- Door at the back of a reception robot. Staff open it without tools to pull out a ticket printer.
- Datum: middle of a 160 x 112 opening, corners R5, in a 2.8 mm painted shell. The shell's flat rear face is y 0; toward the robot's right it curves gently forward. x is to the robot's left.
- Behind the opening a frame leaves a 7 mm ledge all round.
- Hinge: vertical axis at x -75.5, 2 mm in front of the rear face. The frame has 8 mm knuckles from 42 to 52 above and below the middle; a 3 mm pin stands 10 mm out of each, toward the middle.
- Latch: quarter-turn, 16 mm barrel, at x 53.
- The door opens 98°, where its panel meets horns on the knuckles that reach 7 mm behind the hinge axis.
- Warm air from the electronics should leave here.
- Closed, it should look like part of the shell.
- 30 a year.

The door has to continue a curved shell and carry a hinge barrel. At 30 a year I print both as one piece in PA12 and paint it with the shell. A flat sheet door would show its edges where the shell curves away.

The panel is 2.8 mm thick like the shell and follows the same surface, with a 0.6 mm gap round its free edges, widened to 0.9 mm at the lower one. It rests on the frame's ledge when pushed.

The barrel is 8 mm in diameter and 83.4 mm long, 0.3 mm short of the knuckle at each end. Holes of 3.1 mm, 12 deep, turn on the 3 mm pins. They are printed at 2.8 mm and reamed, because printed holes scatter by more than the 0.1 mm of play; the program draws them reamed. The door drops 0.3 mm onto the lower knuckle and tips by 0.1 / 83.4 x 155 = 0.19 mm at its free edge, 0.49 mm in all. A 0.6 mm gap would leave only 0.11 mm of that free for the scatter of print and paint, so the panel's lower edge is 0.3 mm higher and 0.41 mm is left. Holes of 3.3 mm would be too loose: the door would tip by 0.3 / 83.4 x 155 = 0.56 mm and sink 0.86 mm in all, and its lower corner would catch on the shell across a 0.6 mm gap. Above and below the barrel the panel is cut back, so the frame's knuckles have room as it swings. The barrel stands about 6.5 mm proud of the shell; that is the price of opening past 90°.

A 16.3 mm hole takes the latch, whose knob is also the handle. Fourteen slots of 40 x 4 mm give about 22 cm² for the warm air.

CAD program (build123d, mm):

```python
"""Hatch. A door, flush with the skirt (the brief's shell), through which the printer is drawn out. Its slots let warm air out.
The origin is on the floor under the robot's middle, with y to the rear and z up; the brief's datum is at (-55, 132, 686)."""

from bisect import bisect
from itertools import accumulate
from math import atan2, cos, hypot, pi, radians, sin, tan
from build123d import *

FRONT, REAR = -1, 1
Y = Vector(0, 1, 0)
Z = Vector(0, 0, 1)
PORT_D = 16
SEAM = 0.4  # each shell stops this far short of its parting
DRAFT = 3  # of the formed shells' sides
SHELL_WALL = 2.8
BASE_R = 298
RIM_TOP = 104
WAIST_Z = 760
WAIST_HALF = 181
TORSO_HALF = 178
BACK = 132
WAIST_FRONT = (114, 5.3)
SKIRT_ROWS = [
    (RIM_TOP + 2 * SEAM, BASE_R, BASE_R, 2, BASE_R, 2),
    (122, 297, 297, 2, 297, 2),
    (144, 291, 289, 2, 289, 2),
    (195, 268, 256, 2.1, 258, 2.1),
    (265, 235, 207, 2.4, 214, 2.4),
    (345, 206, 163, 3, 176, 3),
    (435, 188, 130, 4, 147, 4),
    (535, WAIST_HALF, *WAIST_FRONT, BACK, 6),
    (605, WAIST_HALF, *WAIST_FRONT, BACK, 6),
    (675, 179, 119, 6, BACK, 6),
    (722, TORSO_HALF, 128, 6, BACK, 6),
    (WAIST_Z - SEAM, TORSO_HALF, 144, 6, BACK, 6),
]
HATCH_AT = (-55, 686)
HATCH_SIZE = (160, 112, 5)
SAG_ROOM = 0.3  # the panel's lower edge is so much higher, because the door sinks on its hinge
HINGE_X = -130.5
HINGE_Y = 130
HINGE_R = 4
HINGE_PIN = (3, 20)
HINGE_HOLE = HINGE_PIN[0] + 0.1  # drawn as reamed; it is printed at 2.8
KNUCKLE = (42, 52)
LATCH_X = -2


def eased(rows, count):
    """count rows on curves that pass through the given ones and never overshoot them."""
    moves = [Vector(b[0] - a[0], b[1] - a[1], max(b[2] - a[2], b[4] - a[4], key=abs)) for a, b in zip(rows, rows[1:])]
    steps = [move.length ** 0.5 for move in moves]
    rates = [[(v - u) / h for u, v in zip(a, b)] for a, b, h in zip(rows, rows[1:], steps)]
    slopes = [rates[0], *([2 * p * q / (p + q) if p * q > 0 else 0 for p, q in zip(a, b)] for a, b in zip(rates, rates[1:])), rates[-1]]
    run, out = [0, *accumulate(steps)], []
    for i in range(count):
        s = i * run[-1] / (count - 1)
        k = min(bisect(run, s), len(steps)) - 1
        t, h = (s - run[k]) / steps[k], steps[k]
        out.append([(1 + 2 * t) * (1 - t) ** 2 * a + t * (1 - t) ** 2 * h * p + t * t * (3 - 2 * t) * b + t * t * (t - 1) * h * q
                    for a, b, p, q in zip(rows[k], rows[k + 1], slopes[k], slopes[k + 1])])
    return out


def quarter(half, depth, fullness, lean, count):
    """Points (x, y) of a quarter outline from the parting to the middle, closer together round the corner. The side leans in by lean."""
    fine = []
    for k in range(241):
        c, s = cos(k * pi / 480), sin(k * pi / 480)
        r = (abs(c) ** fullness + s ** fullness) ** (-1 / fullness)
        fine.append(((half - lean * depth * r * s) * r * c, depth * r * s))
    headings = [atan2(a[0] - b[0], b[1] - a[1]) for a, b in zip(fine, fine[1:])]
    lengths = list(accumulate(hypot(b[0] - a[0], b[1] - a[1]) for a, b in zip(fine, fine[1:])))
    run = [0, *(length / lengths[-1] + 0.3 * (heading - headings[0]) for length, heading in zip(lengths, headings))]
    spots = [(bisect(run, s := run[-1] * k / count) - 1, s) for k in range(count)]
    return [tuple(u + (v - u) * (s - run[i]) / (run[i + 1] - run[i]) for u, v in zip(fine[i], fine[i + 1])) for i, s in spots] + [(0, depth)]


def half_net(rows, side, draft=0, gap=SEAM, along=40, across=12):
    """The net of points on the front or the rear half of a body that stands along z and parts at y = 0."""
    net = []
    for z, half, *shape in eased(rows, along):
        depth, fullness = shape[:2] if side == FRONT else shape[2:]
        points = quarter(half, depth - gap, fullness, tan(radians(draft)) * min((fullness - 2) / 2, 1), across)
        net.append([Vector(-side * x, side * (y + gap), z) for x, y in [(-x, y) for x, y in points] + points[-2::-1]])
    return net


def run_at(points, k):
    """The direction of a line of points at its k-th."""
    if k in (0, len(points) - 1):
        way = 1 if k == 0 else -1
        return (points[k + way] * 4 - points[k] * 3 - points[k + 2 * way]).normalized() * way
    return (points[k + 1] - points[k]).normalized() + (points[k] - points[k - 1]).normalized()


def slid(row, towards, axis, level):
    """The points of row, each moved along the line to its neighbour until it lies at level along axis."""
    return [p + (q - p) * ((level - p.dot(axis)) / (q - p).dot(axis)) for p, q in zip(row, towards)]


def inset(net, wall, ends=("cut", "cut"), parting=True, axis=Z):
    """The net that lies wall further in, square to the surface. Its rows follow each other along axis; an end is "cut" level, "shut" by a flat cap or "free"."""
    columns = list(zip(*net))
    inner = [[p - run_at(row, j).cross(run_at(columns[j], i)).normalized() * wall for j, p in enumerate(row)] for i, row in enumerate(net)]
    for end, way, how in zip((0, -1), (1, -1), ends):
        level = net[end][0].dot(axis) + way * wall * (how == "shut")
        if how == "cut":
            inner[end] = slid(inner[end], inner[end + way], axis, level)
        if how == "shut":
            while min((p.dot(axis) - level) * way for p in inner[end + way]) < 0.02:
                del inner[end]
            inner[end] = [p + axis * (level - p.dot(axis)) for p in inner[end]]
    for row in inner if parting else ():
        row[0], row[-1] = slid((row[0], row[-1]), (row[1], row[-2]), Y, net[0][0].Y)
    return inner


def between(a, b, c, t):
    """The point at t of the way from a to b, on the parabola through a, b and c."""
    h, k = (b - a).length, (c - b).length
    return a + (b - a) * t + ((c - b) / k - (b - a) / h) * (t * (t - 1) * h * h / (h + k))


def ribs(net):
    """A spline through each row. Three more at each end keep a loft through them from curling there."""
    first, last = ([[between(*points, t) for points in zip(*rows)] for t in (0.04, 0.16, 0.45)] for rows in (net[:3], net[:-4:-1]))
    return [Edge.make_spline(row, parameters=list(range(len(row)))) for row in (net[0], *first, *net[1:-1], *last[::-1], net[-1])]


def skin(net):
    """The smooth face through a net, and its edges: first row, last row, first column, last column."""
    face = Shell.make_loft([Wire([rib]) for rib in ribs(net)]).face()
    i, j = len(net) // 2, len(net[0]) // 2
    return face, [face.edges().sort_by_distance(p)[0] for p in (net[0][j], net[-1][j], net[i][0], net[i][-1])]


def layer(net, top, bottom, ends=("cut", "cut"), **how):
    """The wall that lies between two depths under a net."""
    nets = [inset(net, depth, ends, **how) if depth else net for depth in (top, bottom)]
    (outer, outer_edges), (inner, inner_edges) = map(skin, nets)
    faces = [outer, inner]
    for k, pair in enumerate(zip(outer_edges, inner_edges)):
        if k < 2 and ends[k] == "shut":
            chords = [Edge.make_line(n[-k][0], n[-k][-1]) for n in nets]
            faces += [Face(Wire([edge, chord])) for edge, chord in zip(pair, chords)]
            pair = chords
        faces.append(Face.make_surface_from_curves(*pair))
    return Solid(Shell(faces)).fix()


def block(x, y, z, mode=Mode.ADD):
    """A box between two x, two y and two z; one number stands for a width about zero."""
    (x0, x1), (y0, y1), (z0, z1) = (sorted(v) if isinstance(v, tuple) else (-v / 2, v / 2) for v in (x, y, z))
    add(Solid.make_box(x1 - x0, y1 - y0, z1 - z0, Plane((x0, y0, z0))), mode=mode)


def rods(starts, way, d, length, mode=Mode.ADD):
    add([Solid.make_cylinder(d / 2, length, Plane(Vector(start), z_dir=way)) for start in starts], mode=mode)


def holes(starts, way, d, depth):
    rods(starts, way, d, depth, Mode.SUBTRACT)


def plane_y(y):
    """Sketches on it are in (x, z), and extrude toward -y."""
    return Plane.XZ.offset(-y)


def outline(corners, plane=Plane.XY):
    """A face through corners (u, v), or (u, v, radius) where the corner is round."""
    face = Face(Wire.make_polygon([corner[:2] for corner in corners]))
    for u, v, radius in (corner for corner in corners if len(corner) == 3):
        face = face.fillet_2d(radius, [face.vertices().sort_by_distance((u, v, 0))[0]])
    return plane * (face if face.normal_at().Z > 0 else -face)


def window(size, at=(0, 0), plane=Plane.XY, grow=0):
    """A rectangle (width, height, corner radius) about at, grown all round."""
    w, h, r = size[0] / 2 + grow, size[1] / 2 + grow, size[2] + grow
    return outline([(at[0] + i * w, at[1] + j * h, r) for i, j in ((-1, -1), (1, -1), (1, 1), (-1, 1))], plane)


def prism(face, way):
    return Solid.extrude(face, way)


def skirt_net(side):
    return half_net(SKIRT_ROWS, side, DRAFT)


def hatch_layer(top, bottom, grow):
    """What lies between two depths under the rear skirt's skin, inside the hatch's outline."""
    (w, h, r), (x, z) = HATCH_SIZE, HATCH_AT
    return layer(skirt_net(REAR), top, bottom) & prism(window((w, h - SAG_ROOM, r), (x, z + SAG_ROOM / 2), plane_y(100), grow), Y * 50)


def knuckle_zone(way, near, far):
    return HATCH_AT[1] + way * near, HATCH_AT[1] + way * far


barrel = KNUCKLE[0] - 0.3
with BuildPart() as hatch:
    add(hatch_layer(0, SHELL_WALL, -0.6))
    block((-BASE_R, HINGE_X + 2), (0, BASE_R), knuckle_zone(1, -100, 100), Mode.SUBTRACT)
    rods([(HINGE_X, HINGE_Y, HATCH_AT[1] - barrel)], Z, 2 * HINGE_R, 2 * barrel)
    block((HINGE_X + 2, HINGE_X + HINGE_R + 1), (HINGE_Y - 4, HINGE_Y), knuckle_zone(1, -barrel, barrel))
    for way in (1, -1):
        block((-BASE_R, HINGE_X + HINGE_R + 0.5), (0, BASE_R), knuckle_zone(way, barrel, 100), Mode.SUBTRACT)
        holes([(HINGE_X, HINGE_Y, HATCH_AT[1] + way * barrel)], -Z * way, HINGE_HOLE, 12)
    holes([(LATCH_X, 0, HATCH_AT[1])], Y, PORT_D + 0.3, BASE_R)
    with BuildSketch(Plane.XZ):
        with Locations((HATCH_AT[0] - 15, HATCH_AT[1])):
            with GridLocations(48, 12, 2, 7):
                SlotOverall(40, 4)
    extrude(amount=-BASE_R, mode=Mode.SUBTRACT)

result = hatch.part
```
